This plate closes one end of a pallet fork frame, and all heights are from its foot and all depths from the frame's front face. It joins a lower rail (0 to 60 high, 35 deep), a web (60 to 73 high) and a rib (314 to 327 high), both 110 deep, a stiffener bar from web to rib along the front edge (20 deep, standing 30 inward from the plate), an upper rail (327 to 407 high, 35 deep), a loader pad whose rear face is 118 deep, the gusset of the lip that the loader hooks under (469 to 525 high, 157 to 165 deep), and a backrest rim that meets it 573 high and is 125 deep there; behind the pad it must keep the loader's plate from slipping sideways. A cylinder base, 112 x 25 mm with two M12 threads at heights 107 and 193, depth 58, pushes outward with 30 kN and pulls with 18 kN, and two hoses in 22 mm guards leave near height 250, depth 64; 1,000 are needed a year, for outdoor use.

Everything but the rim meets this plate at right angles, so a flat profile does the job. I laser cut it from 9.53 mm S355, which welds readily to the rails, and paint it with the frame.

It is 573 mm high and 165 mm deep up to height 525, where the gusset ends. That leaves 47 mm standing behind the pad as a side guide for the loader's plate. Above, it steps to 146 mm and slopes to 125 mm, to meet the rim. The two foot corners are rounded to 10 mm.

Two 13.5 mm holes take the M12 screws. In push the base bears on the plate itself, so the screws see only the pull, 9 kN each. The base sits between the stiffener and the pad, and the stiffener holds the plate's front edge against the push. A 60 mm hole passes both hose guards, which are 44 mm across side by side. It stays 21 mm from the nearer screw hole and 34 mm below the rib. All the holes are wider than the plate is thick, so the laser cuts them in the same run.

The part in FreeCAD (millimetres):

```python
"""Near side plate.

Height runs toward -x from the foot at x = 0, and depth along y from the frame's front face at y = 0.
The plate's inner face is z = 0.
"""

from math import radians, tan
import FreeCAD as App
import Part
from FreeCAD import Vector

SIDE_T = 9.53
HALF = 572  # inside of the side plates
SIDE_H, SIDE_STEP, STEP_H, CORNER_R = 165, -525, 146, 10
HEAD_Y = -792
HEAD_X = 270
RIM_ANGLE = 36
RIM_END_H = 125
SHOULDER_Y = HEAD_Y + (HALF - HEAD_X) * tan(radians(RIM_ANGLE))
EXIT_D, EXIT_Y, EXIT_Z = 60, -250, 64
LOWER_Y = -150
AXIS_Z = 58
SCREW_HOLE = 13.5
SCREW_PITCH = 86

cylinder_y = LOWER_Y
hose_exit = True

outline = Part.makePolygon([
    Vector(0, 0, 0),
    Vector(0, SIDE_H, 0),
    Vector(SIDE_STEP, SIDE_H, 0),
    Vector(SIDE_STEP, STEP_H, 0),
    Vector(SHOULDER_Y, RIM_END_H, 0),
    Vector(SHOULDER_Y, 0, 0),
    Vector(0, 0, 0),
])
plate = Part.Face(outline).extrude(Vector(0, 0, SIDE_T))

foot_corners = [
    e for e in plate.Edges
    if abs(e.CenterOfMass.x) < 1e-6 and abs(e.CenterOfMass.z - SIDE_T / 2) < 1e-6
]
plate = plate.makeFillet(CORNER_R, foot_corners)

holes = [
    Part.makeCylinder(SCREW_HOLE / 2, SIDE_T + 2, Vector(x, AXIS_Z, -1))
    for x in (cylinder_y - SCREW_PITCH / 2, cylinder_y + SCREW_PITCH / 2)
]
if hose_exit:
    holes.append(Part.makeCylinder(EXIT_D / 2, SIDE_T + 2, Vector(EXIT_Y, EXIT_Z, -1)))

result = plate.cut(holes)
Part.show(result)
```
